- End wall of a gear case on the side of a shear's housing. One stands at each end of a worm and carries its bearing.
- Datum: the worm's axis.
- The housing's face is 67 mm to one side. The case's removable cover lies 53 mm to the other, with M6 screws 49 mm below and 186 mm above the axis.
- Top and bottom strips, 10 mm thick, have their outer faces 211 mm above and 74 mm below.
- Bearing: bronze bush, 52.05 mm outside, 20 mm long, with a 10 mm spot in the side toward the cover for locking it.
- The worm pushes along its axis with an estimated 6 kN at its end stop.
- At the front, a scale plate needs one M3 screw, 20 mm toward the cover and 157 mm up.
- Both walls are to be the same piece: 120 a year.

Each wall closes the case and holds one worm bush, against thrust as well as side load. It is laser-cut from 20 mm S235, as thick as the bush is long, and welded to the housing. Its outline, 120 × 285 mm, meets the cover and the outer faces of both strips.

The 52 mm seat is only cut roughly at first. Both walls are bored in line once they are welded to the frame, because welding would pull finished bores out of line and the worm would bind.

The bush is pressed in with 0.05 mm of interference. I don't trust that alone with 6 kN of thrust, so an M10 set screw comes in from the cover's side and enters the bush's spot. Its shear stress is about 6,000 / 58 = 103 MPa. The hole opens under the cover, out of the dust.

Two M6 threads in the same edge hold the cover. The M3 thread for the scale is in both walls, though only the front one uses it.

The model, in CadQuery:

```python
"""Case end. Its origin is on the worm's axis."""

import cadquery as cq

SIDES = (-1, 1)  # left, right
INSIDE, HOUSING_T = 1410, 60  # from the middle to a housing's inner face
OUTSIDE = INSIDE + HOUSING_T
HOUSING_FRONT = -215
SIGN_INSET = 6
ROLLER_Z = (1040, 1552)
SHAFT_Z = ROLLER_Z[1]
MODULE = 4
TEETH = 40
WORM_D = 40
WORM_SEAT = 52
BUSH_SCREW = 10
WORM_X, WORM_Z = -1537, SHAFT_Z - (MODULE * TEETH + WORM_D) / 2
CASE_W = 120
CASE_Y = (HOUSING_FRONT, 65)
CASE_Z = (1378, 1663)
CASE_END_T = 20
SCALE_AT, SCALE = (-INSIDE - 78, CASE_Z[1] - 54), (150, 58)
METRIC = {3: (0.5, 5.5, 2.5, 5.5, 2.4), 4: (0.7, 7, 3, 7, 3.2), 5: (0.8, 8.5, 4, 8, 4.7), 6: (1, 10, 5, 10, 5.2), 8: (1.25, 13, 6, 13, 6.8), 10: (1.5, 16, 8, 16, 8.4),
          12: (1.75, 18, 10, 18, 10.8), 16: (2, 24, 14, 24, 14.8), 20: (2.5, 30, 17, 30, 18), 24: (3, 36, 19, 36, 21.5), 30: (3.5, 45, 22, 46, 25.6)}


def corners(across, along):
    return [(i * across / 2, k * along / 2) for i in SIDES for k in SIDES]


def row_of(count, pitch):
    return [(k - (count - 1) / 2) * pitch for k in range(count)]


def span(ends):
    return ends[1] - ends[0]


def middle(ends):
    return (ends[0] + ends[1]) / 2


def thread_of(size):
    """Major diameter and pitch."""
    return size, METRIC[size][0]


def tap_drill(size):
    diameter, pitch = thread_of(size)
    return round(diameter - pitch, 1) if diameter < 14 else round(2 * (diameter - pitch)) / 2


def tapped(plane, origin, points, size, depth):
    """Blind threads, drilled three pitches deeper."""
    diameter, pitch = thread_of(size)
    start = cq.Workplane(plane, origin=origin).pushPoints(points)
    drilled = start.circle(tap_drill(size) / 2).extrude(depth + 3 * pitch)
    threads = cq.Workplane(plane, origin=origin).pushPoints(points).circle(diameter / 2).extrude(depth)
    return drilled.union(threads)


SCALE_SCREWS = [(x, 0) for x in row_of(2, SCALE[0] - 2 * SIGN_INSET)]
CASE_SCREWS = corners(span(CASE_Y) - CASE_END_T, span(CASE_Z) - 50)

END_X = -OUTSIDE - CASE_W - WORM_X
FRONT = (0, -CASE_END_T / 2, 0)

end = (
    cq.Workplane("XY", origin=(END_X, -CASE_END_T / 2, CASE_Z[0] - WORM_Z))
    .box(CASE_W, CASE_END_T, span(CASE_Z), centered=False)
    .cut(cq.Workplane("ZX", origin=FRONT).circle(WORM_SEAT / 2).extrude(CASE_END_T))
    .cut(cq.Workplane("YZ").circle(BUSH_SCREW / 2).extrude(-CASE_W))
    .cut(tapped("YZ", (END_X, 0, 0), [(0, middle(CASE_Z) - WORM_Z + z) for _, z in CASE_SCREWS[:2]], 6, 12))
    .cut(tapped("ZX", FRONT, [(SCALE_AT[1] - WORM_Z, SCALE_AT[0] + SCALE_SCREWS[0][0] - WORM_X)], 3, 7))
)

result = end
```
